One nut holds a centrifuge rotor on its shaft, pulls it off again, and carries the screw-on cover. Heights are from its seat in the rotor's hub.

- Shaft: M8 x 1.25, ending at height 8.
- Hub: 24 mm bore above a flat seat with an 8.4 mm hole. A circlip across that bore, its underside about 3.6 up, keeps the nut in the rotor. Unscrewing must lift the rotor off its cone by that circlip.
- Cover knob: M14 x 2 internal thread from height 15 to 34, open at the top. The nut must be reachable through it with a 6 mm hexagon key, so that the rotor can be taken out closed.
- Tightened to 5 N m; knob up to 1 N m.
- Autoclaved at 121 °C with the rotor, and wiped with ethanol.
- Quantity: 2,000 a year.

Steam and ethanol call for stainless, and 303 is the grade that turns and threads easily. The nut is turned from bar, its socket is broached, and it is passivated.

A collar of 23.6 x 3 mm does two jobs. Its underside presses the hub: 5 N m on M8 gives roughly 2.5 kN, or about 7 MPa on the seat. Its top meets the circlip after 0.6 mm of float, and from there each turn jacks the rotor off the cone.

Above the collar the body is 14 mm and ends at height 33, 1 mm below the knob's top, so the key finds the socket at once. The M14 thread begins at 14, just below the knob's lower end, which gives the knob 18 mm of grip.

The thread relief, 11.2 mm across, sits at 11 to 14. The M8 thread stops at 11, so behind the relief there is only the 6.8 mm tapping hole, and 2.2 mm of wall remains. The hexagon is 6 mm deep over a drilled pilot that takes the broach's chips.

The model, in CadQuery:

```python
"""Rotor nut. Its collar is captive under a circlip in the hub, and jacks the rotor off the cone. A 6 mm key reaches it through the cover's knob."""

from math import cos, radians, tan
import cadquery as cq

SHAFT_THREAD = 8
SEAT_D = 24
NUT_H = 33
NUT_COLLAR = 3
NUT_NECK = 11
NUT_THREAD = 14
NUT_PITCH = 2
NUT_TAP = (11, 15)
NUT_KEY = 6


def solid(*outline):
    """A solid of revolution about Z from the corners (r, z) of its outer line."""
    points = [(0, outline[0][1]), *outline, (0, outline[-1][1])]
    return cq.Workplane("XZ").polyline(points).close().revolve(360, (0, 0), (0, 1))


def drilled(d, depth, point_angle=118):
    """A blind hole from z = 0 up."""
    return solid((d / 2, 0), (d / 2, depth), (0, depth + d / 2 / tan(radians(point_angle / 2)))) if False else (
        cq.Workplane("XZ")
        .polyline([(0, 0), (d / 2, 0), (d / 2, depth), (0, depth + d / 2 / tan(radians(point_angle / 2)))])
        .close()
        .revolve(360, (0, 0), (0, 1))
    )


NUT_OUTLINE = [(SEAT_D / 2 - 0.6, 0), (SEAT_D / 2 - 0.2, 0.4), (SEAT_D / 2 - 0.2, NUT_COLLAR), (NUT_THREAD / 2, NUT_COLLAR), (NUT_THREAD / 2, NUT_H - 1.3), (NUT_THREAD / 2 - 1.3, NUT_H)]
NUT_RELIEF, KEY_PILOT = (NUT_THREAD - 2.8, NUT_NECK, 1.5 * NUT_PITCH), (NUT_KEY + 0.1, NUT_KEY + 2)

relief_d, relief_z, relief_width = NUT_RELIEF
relief = (
    cq.Workplane("XY", origin=(0, 0, relief_z))
    .circle(3 * relief_d / 2)
    .circle(relief_d / 2)
    .extrude(relief_width)
)
key = (
    cq.Workplane("XY", origin=(0, 0, NUT_H))
    .polygon(6, NUT_KEY / cos(radians(30)))
    .extrude(-NUT_KEY)
)

nut = (
    solid(*NUT_OUTLINE)
    .cut(relief)
    .cut(cq.Workplane("XY").circle(SHAFT_THREAD / 2).extrude(NUT_TAP[0]))
    .cut(drilled(6.8, NUT_TAP[1], 140))
    .cut(drilled(*KEY_PILOT, 140).rotate((0, 0, 0), (1, 0, 0), 180).translate((0, 0, NUT_H)))
    .cut(key)
)

result = nut
```
